Design the plate that hangs a vertical leg from a horizontal rail at the front of a field cart. Leg and rail are 25.4 mm square T-slot, flush on the face where the plate lies, and take M6 slot nuts.

Take the datum on the rail's centre line, above the leg's centre line. The leg's top butts against the rail 12.7 mm below. An M6 screw at the datum must pass through plate and rail into the tapped end of another rail behind.

Two of the four positions are at a frame corner, where the horizontal rail ends 12.7 mm past the datum on one side. One design should suit all four.

A side knock at the wheel pulls the leg down with 1 kN and bends the joint by 23 N m. At the frame corners the plate lies on the cart's side face, and is bent across its thickness; at the other two positions it is bent in its plane. It works outdoors, among soil and fertilizer. Yearly need: eight.

A flat tee in 5 mm 6061-T6 does this, laser-cut, tumbled and anodised against the fertilizer.

Five 6.6 mm holes follow the slots: three along the rail at 25.4 mm pitch, and two down the leg, 25.4 and 50.8 mm below the datum. The middle one takes the through screw. At a frame corner one outer hole hangs past the rail and stays empty, which is the price of a single design.

The leg's two screws, at 6 kN clamp each and 0.2 friction, hold 1.2 kN each. Where the plate is bent in its plane, each takes 0.5 kN of the pull and, 25.4 mm apart, 0.91 kN across the leg from the 23 N m. Together that is 1.03 kN, so they hold, with little to spare. At a frame corner the leg levers on its far edge and pulls the plate with about 1.3 kN, against 2.4 kN for the two.

The plate is 76.2 mm wide at the rail and tapers to 25.4 mm at the foot. At the lowest hole it is still 38 mm wide. Even the full 23 N m there gives about 19 MPa in the plate's plane. Across its thickness, at a frame corner, it would give about 175 MPa, still below the 240 MPa at which 6061-T6 yields.

The model, in FreeCAD:

```python
"""Tee plate."""

import FreeCAD as App
import Part
from FreeCAD import Vector

M6_CLEAR = 6.6
PLATE = 5  # thickness
RAIL = 25.4
TEE_HOLES = [(-RAIL, 0), (0, 0), (RAIL, 0), (0, -RAIL), (0, -2 * RAIL)]
PLATE_CORNER = 3


def joining_plate(outline, holes):
    points = [Vector(x, y, 0) for x, y in outline]
    profile = Part.Face(Part.makePolygon(points + points[:1]))
    piece = profile.extrude(Vector(0, 0, PLATE))
    corners = [e for e in piece.Edges if e.BoundBox.ZLength > PLATE / 2]
    piece = piece.makeFillet(PLATE_CORNER, corners)
    drills = [Part.makeCylinder(M6_CLEAR / 2, PLATE + 2, Vector(x, y, -1)) for x, y in holes]
    return piece.cut(drills)


half = [(1.5 * RAIL, RAIL / 2), (1.5 * RAIL, -RAIL / 2), (RAIL / 2, -2.5 * RAIL)]

result = joining_plate([*half, *[(-x, y) for x, y in reversed(half)]], TEE_HOLES)
Part.show(result)
```
